Please design the rear closure of a probe station's base. It carries the base's electrics and must draw out backward as one unit. Datum: outside of the rear wall, midway between its four M4 nuts at x ±143, y ±24; x right seen from behind, y up, z inward. Wall opening x ±135; deck lip y 37.5; floor plate y -45.5.

On the face: C14 inlet with 47.5 × 27.5 cutout at (70, 10); 12 mm sockets at (118, 21), (118, 0), (118, -21); 12 mm gland at (-17, 12); M4 earth stud at (30, -22).

Over the floor, as (x, z): 24 V supply, M3 on 117 × 77 round (-51, 82.4); board on 80 × 70 round (85, 157.4); M4 studs at (82, 75.4), (62, 41.4), (108, 77.4).

Of 145 W, 100 leave for the heaters and 24 for the nitrogen dewar's valve; up to 21 must escape here. No finger may reach live parts. 60 a year.

The base's electrics have to come out together, so face and tray are one piece: 3 mm 5052-H32 sheet, cut by laser and folded once. This alloy takes the 4 mm inside radius, and the folded piece weighs only about 0.6 kg.

The face is 302 × 74 mm. It overlaps the 270 mm opening by 16 mm on each side, where the four screws sit, and stays 0.5 mm under the deck's lip. The tray is 266 mm wide, so it passes the opening with 2 mm on each side, and it slides on the floor plate. At 204 mm deep it reaches 8.6 mm past the board's last screws. The supply's screws are countersunk from below so that nothing drags on the floor.

Cool air enters through 15 low slots and warm air leaves through 11 high ones. They are 3 mm wide, too narrow for a finger. With the air inside 20 K over the room, this draught carries only about 2 W of the 21. The rest leaves through the base's walls and floor: about 0.3 m² at 4 W/m²K carries 24 W at that rise. The deck doesn't count, because the heated chamber stands on it and can warm the air inside further. How warm the supply's air gets with the heaters at full power is still to be measured. Sockets and gland have 12.5 mm holes.

The part in FreeCAD (millimetres):

```python
"""Service panel, seen from behind: x right, y up, z outward.

z = 0 is the face's outside, 3 mm outside the rear wall. BACK and the points on the tray
(clips, stud, supply, board) count from the base's centre, x to the left seen from behind and
y backward; heights (_Z) count from the deck's top.
"""

import math
import FreeCAD as App
import Part
from FreeCAD import Vector

CLEAR = {2: 2.4, 2.5: 2.9, 3: 3.4, 4: 4.5, 6: 6.6}
COUNTERSINK = 2.24  # head over thread diameter, ISO 10642
STUD_D = 4
SPACER_D = 4.2
SKIRT_H = 87
DECK_LIP = 6
SKIRT_Z = -DECK_LIP - SKIRT_H
LOBE_TIP = 282.5
TIP_W = 50
BACK = (LOBE_TIP + TIP_W / 2) / math.sqrt(2)  # centre to the straight back
FLOOR_T = 4
FLOOR_Z = SKIRT_Z + FLOOR_T
BACK_OPENING = 270
PANEL_W, PANEL_H, PANEL_T, PANEL_R, PANEL_BEND_R = 302, 74, 3, 3, 4
PANEL_Z = -DECK_LIP - 0.5 - PANEL_H / 2
PANEL_SCREWS = [(x, z) for x in (-143, 143) for z in (-24, 24)]
TRAY_W, TRAY_L, TRAY_Z = BACK_OPENING - 4, 204, FLOOR_Z + PANEL_T
INLET_AT, EARTH_AT, GLAND_AT = (70, 10), (30, -22), (-17, 12)  # on the panel, seen from behind
DATA_AT, DEWAR_AT, CHUCK_AT = (118, 21), (118, 0), (118, -21)
INLET_CUTOUT, SOCKET_HOLE, AIR_SLOT_W, AIR_SLOT_PITCH = (47.5, 27.5, 1), 12.5, 3, 8
AIR_IN, AIR_OUT = ((-60, -16), 15, 24), ((-76, 17), 11, 22)  # rows of slots: middle, count, length
CLIP_REACH = 10
MAINS_CLIP_AT = (-62, 166)
SIGNAL_CLIP_AT = (-118, 140)
TRAY_STUD_AT = (-82, 142)
SUPPLY_AT = (51, 135)
SUPPLY_HOLES = [(x, y) for x in (-58.5, 58.5) for y in (-38.5, 38.5)]
BOARD_AT = (-85, 60)
BOARD_HOLES = [(x, y) for x in (-40, 40) for y in (-35, 35)]
X, Y, Z = Vector(1, 0, 0), Vector(0, 1, 0), Vector(0, 0, 1)

CLIP_STUDS = [
    (MAINS_CLIP_AT[0], MAINS_CLIP_AT[1] + CLIP_REACH),
    (SIGNAL_CLIP_AT[0] + CLIP_REACH, SIGNAL_CLIP_AT[1]),
]
SUPPLY_SCREWS = [(SUPPLY_AT[0] + x, SUPPLY_AT[1] + y) for x, y in SUPPLY_HOLES]
BOARD_SCREWS = [(BOARD_AT[0] + x, BOARD_AT[1] + y) for x, y in BOARD_HOLES]


def spots(points):
    return [Vector(x, y, 0) for x, y in points]


def on_tray(points, height=0):
    """Points of the tray's top, raised by height, in the frame of the panel."""
    return [Vector(-x, TRAY_Z - PANEL_Z + height, y - BACK - PANEL_T) for x, y in points]


def drill(points, d, depth, normal=Z):
    """Holes that run from each point against the normal."""
    return [Part.makeCylinder(d / 2, depth, point, normal * -1) for point in points]


def countersink(points, d, depth, normal=Z):
    rim = COUNTERSINK * d / 2
    cones = [Part.makeCone(rim, 0, rim, point, normal * -1) for point in points]
    return cones + drill(points, CLEAR[d], depth, normal)


def rounded_plate(width, height, radius, middle=(0, 0)):
    """A plate of the panel's thickness with rounded corners."""
    x, y = middle
    plate = Part.makeBox(width, height, PANEL_T, Vector(x - width / 2, y - height / 2, -PANEL_T))
    corners = [e for e in plate.Edges if e.BoundBox.ZLength > PANEL_T / 2]
    return plate.makeFillet(radius, corners)


def air_slot(x, y, length):
    """An upright slot through the panel."""
    r = AIR_SLOT_W / 2
    low, high = y - length / 2 + r, y + length / 2 - r
    a, b = Vector(x + r, low, 0), Vector(x + r, high, 0)
    c, d = Vector(x - r, high, 0), Vector(x - r, low, 0)
    outline = [
        Part.LineSegment(a, b),
        Part.Arc(b, Vector(x, high + r, 0), c),
        Part.LineSegment(c, d),
        Part.Arc(d, Vector(x, low - r, 0), a),
    ]
    return Part.Face(Part.Wire([e.toShape() for e in outline])).extrude(Z * -PANEL_T)


# folded sheet
top, bottom = PANEL_H / 2, FLOOR_Z - PANEL_Z
section = [
    (top, 0),
    (bottom, 0),
    (bottom, -TRAY_L),
    (bottom + PANEL_T, -TRAY_L),
    (bottom + PANEL_T, -PANEL_T),
    (top, -PANEL_T),
    (top, 0),
]
section = Part.makePolygon([Vector(-TRAY_W / 2, y, z) for y, z in section])
tray = Part.Face(section).extrude(X * TRAY_W)
for corner, radius in (
    (Vector(0, bottom + PANEL_T, -PANEL_T), PANEL_BEND_R),
    (Vector(0, bottom, 0), PANEL_BEND_R + PANEL_T),
):
    bend = [e for e in tray.Edges if (e.CenterOfMass - corner).Length < 0.001]
    tray = tray.makeFillet(radius, bend)

panel = tray.fuse(rounded_plate(PANEL_W, PANEL_H, PANEL_R)).removeSplitter()

# openings
openings = [rounded_plate(*INLET_CUTOUT, INLET_AT)]  # IEC 60320 C14 inlet with switch
for (x, y), count, length in (AIR_IN, AIR_OUT):
    for i in range(count):
        openings.append(air_slot(x + (i - (count - 1) / 2) * AIR_SLOT_PITCH, y, length))
openings += drill(spots(PANEL_SCREWS), CLEAR[4], PANEL_T)
openings += drill(spots([GLAND_AT, CHUCK_AT, DATA_AT, DEWAR_AT]), SOCKET_HOLE, PANEL_T)
openings += drill(spots([EARTH_AT]), STUD_D, PANEL_T)
openings += drill(on_tray([TRAY_STUD_AT, *CLIP_STUDS]), STUD_D, PANEL_T, Y)
openings += drill(on_tray(BOARD_SCREWS), SPACER_D, PANEL_T, Y)
openings += countersink(on_tray(SUPPLY_SCREWS, -PANEL_T), 3, PANEL_T, Y * -1)

result = panel.cut(openings).removeSplitter()
Part.show(result)
```
